On a spraying drone, each battery lies in an opening of the deck, above the electronics bay's floor. A liner has to keep spray out of the bay. Datum: middle of the opening, at the floor's upper face.

- Deck: upper face at 42 mm; opening 111 × 237 mm with 11 mm corners.
- Battery: 96 × 222 × 48 mm, 2.35 kg, on 1.5 mm pads stuck to the liner. It is lifted out several times a day.
- Two straps, 25 mm wide and 1.5 mm thick, pass down one long side of the battery and through the floor, 49 mm from the middle and 42 mm to each side of the centre line. They hold battery and liner down.
- The floor carries the battery's weight.
- Water that gets in must run out downward.
- Sun, rain and pesticide mist; 400 a year.

The floor carries the weight, so the liner only has to shed water and guide the battery. Vacuum forming suits that: a cheap hollow tool and a thin wall, 1.1 mm as formed. ASA stands up to sun.

The tray is 107 × 233 mm at the top and leaves 2 mm to the deck's opening all round. It is 42 mm deep, so its floor lies on the bay's floor while its rim lies on the deck. The rim is 5.5 mm wide and covers the gap, with 3.5 mm resting on the deck.

The walls draft by 1.5 degrees, to leave the tool and to lead the battery in. At the floor about 3 mm remains beside the battery, enough for a strap.

Two slots, 29 × 3 mm, are milled through the floor where the straps pass. They also drain the tray, so it needs no other holes.

The tray is bedded in neutral-cure silicone sealant when it is fitted: a 3 mm bead on the deck round the opening, and another on the bay's floor round each slot. Without sealant, water creeps under the rim. Each slot also runs 1 mm into the floor's outer radius, which leaves a gap of 0.2 mm along the slot's outer edge, and only the bead closes it to the bay. Sealant that is pressed into the slots must be wiped out before it cures, since they are the only drain and the straps pass there. To take the tray out again, the sealant is cut, and the tray is then bedded anew.

The model, in CadQuery:

```python
"""Battery tray. Lines the deck's opening and, bedded in sealant, keeps spray out of the bay. It drains through its strap slots"""

import cadquery as cq

BODY_Z, PLATE_T, BODY_GAP = 583, 2, 40
FLOOR_Z = BODY_Z + PLATE_T
ROOF_Z = FLOOR_Z + BODY_GAP
DECK_Z = ROOF_Z + PLATE_T
PACK_W = 96
TRAY_W, TRAY_L, TRAY_R, TRAY_FLOOR_R, TRAY_WALL, TRAY_RIM, TRAY_DRAFT, WELL_PLAY = 107, 233, 9, 3, 1.1, 5.5, 1.5, 2
TRAY_H = DECK_Z - FLOOR_Z
STRAP_Y = 42
STRAP_W = 25
STRAP_SLOT_W = 3
STRAP_SLOT_X = PACK_W / 2 + 1


def tray_body(wall=0):
    """The tray's outside, or with wall the room in it."""
    top = TRAY_H + wall
    outline = cq.Sketch().rect(TRAY_W - 2 * wall, TRAY_L - 2 * wall).vertices().fillet(TRAY_R - wall)
    rim = (
        cq.Workplane("XY", origin=(0, 0, top))
        .box(TRAY_W + 2 * TRAY_RIM, TRAY_L + 2 * TRAY_RIM, TRAY_WALL, centered=(True, True, False))
    )
    neck = cq.selectors.BoxSelector(
        (-TRAY_W / 2 - 1, -TRAY_L / 2 - 1, top - 0.1),
        (TRAY_W / 2 + 1, TRAY_L / 2 + 1, top + 0.1),
    )
    return (
        cq.Workplane("XY", origin=(0, 0, top))
        .placeSketch(outline)
        .extrude(-TRAY_H, taper=TRAY_DRAFT)
        .faces("<Z")
        .edges()
        .fillet(TRAY_FLOOR_R - wall)
        .union(rim)
        .edges(neck)
        .fillet(WELL_PLAY + wall)
    )


outside, room = tray_body(), tray_body(TRAY_WALL)
strap_slots = (
    cq.Workplane("XY")
    .pushPoints([(STRAP_SLOT_X, -STRAP_Y), (STRAP_SLOT_X, STRAP_Y)])
    .slot2D(STRAP_W + 1 + STRAP_SLOT_W, STRAP_SLOT_W, 90)
    .extrude(TRAY_FLOOR_R)
)

result = outside.cut(room).cut(strap_slots)
```
